- One sheet of a small brushless motor's stator. Eleven sheets are bonded into a stack 3.85 mm high; with four motors a craft, that is 220,000 sheets a year.
- The stack is glued on a 6.36 mm tube with a flat 2.93 mm from its axis, which must set its angle.
- Twelve magnets run round it, their faces on a 14.4 mm circle; running gap 0.2 mm.
- Nine coils, each of 19 turns of 0.25 mm wire, wound over a 0.1 mm insulating coat.
- Each tooth carries about 8.4 µWb, alternating at 4,000 Hz at top speed.
- The thinnest sheet our suppliers work for magnetic parts is 0.35 mm.

At 4,000 Hz the sheet should be as thin as possible, so I take the 0.35 mm steel and stamp it. The magnets and their gap put the outside at 14 mm.

Tooth width is a trade between iron and copper. At 1.3 mm a tooth carries 8.4 µWb through 1.3 × 3.85 = 5.0 mm², or 1.7 T, which is about as hard as this steel should be worked. The rest of the slot is left for wire. Neighbouring teeth are a third of a cycle apart, so the ring behind them carries at most 1/√3 of that flux, 4.85 µWb. Through 0.8 × 3.85 = 3.1 mm² that is 1.6 T, so 0.8 mm is enough.

The teeth widen into tips 0.55 mm deep, which face the magnets and keep the coils in. The slot mouths are 1.2 mm, so 1 mm remains after coating for the wire to enter. The bore is 6.4 mm with a flat at 2.95 mm, which leaves 0.02 mm for glue and sets every sheet at the same angle.

The part in CadQuery (millimetres):

```python
"""Lamination."""

import math
import cadquery as cq

STATOR_D, STATOR_BORE, YOKE_D, SHOE_D, TOOTH_W, SLOT_MOUTH, SLOT_R, SLOTS = 14, 6.4, 8, 12.9, 1.3, 1.2, 0.2, 9
SHEET_T = 0.35
STATOR_FLAT = 2.95  # from the axis: it lines the sheets up on the stacking mandrel and clocks the stator on the base


def winding_slot():
    """One slot of a lamination, between two teeth, opening toward +x."""
    half = math.pi / SLOTS

    def corner(r, side):
        a = side * (half - math.asin(TOOTH_W / 2 / r))
        return r * math.cos(a), r * math.sin(a)

    slot = (
        cq.Workplane("XY")
        .moveTo(*corner(YOKE_D / 2, -1))
        .lineTo(*corner(SHOE_D / 2, -1))
        .threePointArc((SHOE_D / 2, 0), corner(SHOE_D / 2, 1))
        .lineTo(*corner(YOKE_D / 2, 1))
        .threePointArc((YOKE_D / 2, 0), corner(YOKE_D / 2, -1))
        .close()
        .extrude(SHEET_T)
        .edges("|Z")
        .fillet(SLOT_R)
    )
    mouth = cq.Workplane("XY").center(STATOR_D / 2, 0).rect(2, SLOT_MOUTH).extrude(SHEET_T)
    return slot.union(mouth)


sheet = cq.Workplane("XY").circle(STATOR_D / 2).extrude(SHEET_T)

slot = winding_slot()
for i in range(SLOTS):
    sheet = sheet.cut(slot.rotate((0, 0, 0), (0, 0, 1), (i + 0.5) * 360 / SLOTS))

flat_y = math.sqrt((STATOR_BORE / 2) ** 2 - STATOR_FLAT**2)
bore = (
    cq.Workplane("XY")
    .moveTo(STATOR_FLAT, flat_y)
    .threePointArc((-STATOR_BORE / 2, 0), (STATOR_FLAT, -flat_y))
    .close()
    .extrude(SHEET_T)
)

result = sheet.cut(bore)
```
